This is the main tube of a screw-on fibre plug. All positions are from its nose. The adapter wants a nose 5.97 mm in diameter and 3.9 long, with a recess 4.5 wide and 3.5 deep. A 2.5 ferrule passes through. Its holder, a hexagon 3.66 across flats before plating and 2.7 long, rests at 4.3, slides 1 mm back and may turn 2° at most either way. A 4.1 spring follows, from 7.0 to 12.0. A part with an M5 × 0.5 male thread enters from behind to 12.0, and its collar stops at 18.6. Outside, a key ring of bore 6.00 is pressed on from 3.9 to 7.9 against a shoulder. A washer and a coupling nut, both of bore 6.1, slide on from behind and push forward at 8.9. The nut's thread, 7.19 inside, must pass over everything. The tube carries 100 N lengthwise. We need 500,000 a year.

Every surface but the hexagon is round, so I turn it from C360 brass, broach the hexagon and plate it with 3 µm of nickel.

A 0.8 web with a 2.7 hole, from 3.5 to 4.3, stops the holder. The hexagon is 3.73 across flats. Plating on both pieces leaves 0.058 of play, or about 1.6° of turn either way, and the pressed-on ring takes up a little of it. The broach enters from the rear through the 4.5 thread core, which clears its 4.31 corners, and runs out in a 4.4 undercut in front. A 3.8 pilot leaves it only the corners to cut.

The M5 thread is 6.9 long and countersunk. The wall round it is 0.5, or 8.6 mm², so 100 N gives 12 MPa. Outside, a 7.1 flange from 7.9 to 8.9 takes the ring on one side and the washer on the other, and still passes the nut's thread. The ring's seat is 6.02, for a light press.

The model, in OpenSCAD:

```openscad
// FC front body.

$fn = 96;

EDGE = 0.2;  // broken edges
LEAD = 0.3;  // lead-ins of fits
FC_NOSE_D = 5.97;
FC_NOSE_L = 3.9;
FC_RECESS_D = 4.5;
FC_RECESS_L = 3.5;
FC_BODY_D = 6;
FC_BODY_L = 18.6;
FC_FLANGE_D = 7.1;
FC_FLANGE_Z = 7.9;
FC_FLANGE_L = 1;
FC_HOLE_D = 2.7;
FC_PILOT_D = 3.8;
FC_HEX = 3.73;
FC_HEX_L = 2.5;  // the hexagon ends short of the spring
UNDERCUT_D = 4.4;  // the broach runs out here, clear of the holder's stop
UNDERCUT_L = 0.8;
BODY_THREAD = 5;
BODY_PITCH = 0.5;
BODY_THREAD_L = 6.9;
RING_SEAT_D = 6.02;
WASHER_Z = FC_FLANGE_Z + FC_FLANGE_L;
FC_HOLDER_Z = 4.3;

core = BODY_THREAD - BODY_PITCH;
thread_end = FC_BODY_L - BODY_THREAD_L;
hex_start = FC_HOLDER_Z + UNDERCUT_L;
hex_end = FC_HOLDER_Z + FC_HEX_L;
eps = 0.01;

// Round piece, from the (diameter, z) corners of its half section.
module section(corners) {
    rotate_extrude()
        polygon([for (c = corners) [c[0] / 2, c[1]]]);
}

// Round piece, solid from the axis out to a contour.
module full(contour) {
    section(concat(
        [[0, contour[0][1]]],
        contour,
        [[0, contour[len(contour) - 1][1]]]
    ));
}

module body() {
    full([
        [FC_NOSE_D - 2 * LEAD, 0], [FC_NOSE_D, LEAD], [FC_NOSE_D, FC_NOSE_L],
        [RING_SEAT_D, FC_NOSE_L + LEAD], [RING_SEAT_D, FC_FLANGE_Z],
        [FC_FLANGE_D, FC_FLANGE_Z], [FC_FLANGE_D, WASHER_Z], [FC_BODY_D, WASHER_Z],
        [FC_BODY_D, FC_BODY_L - LEAD], [FC_BODY_D - EDGE, FC_BODY_L]
    ]);
}

// recess for the adapter's sleeve, ferrule hole, undercut, pilot of the hexagon, spring room and countersunk thread
module bore() {
    full([
        [FC_RECESS_D, -eps], [FC_RECESS_D, FC_RECESS_L], [FC_HOLE_D, FC_RECESS_L], [FC_HOLE_D, FC_HOLDER_Z],
        [UNDERCUT_D, FC_HOLDER_Z], [UNDERCUT_D, hex_start], [FC_PILOT_D, hex_start], [FC_PILOT_D, hex_end],
        [core, hex_end], [core, thread_end], [BODY_THREAD, thread_end],
        [BODY_THREAD, FC_BODY_L - EDGE / 2], [BODY_THREAD + EDGE, FC_BODY_L],
        [BODY_THREAD + EDGE, FC_BODY_L + eps]
    ]);
}

// runs from the undercut into the spring room
module hexagon() {
    translate([0, 0, hex_start - eps])
        cylinder(d = FC_HEX / cos(30), h = hex_end - hex_start + 2 * eps, $fn = 6);
}

difference() {
    body();
    bore();
    hexagon();
}
```
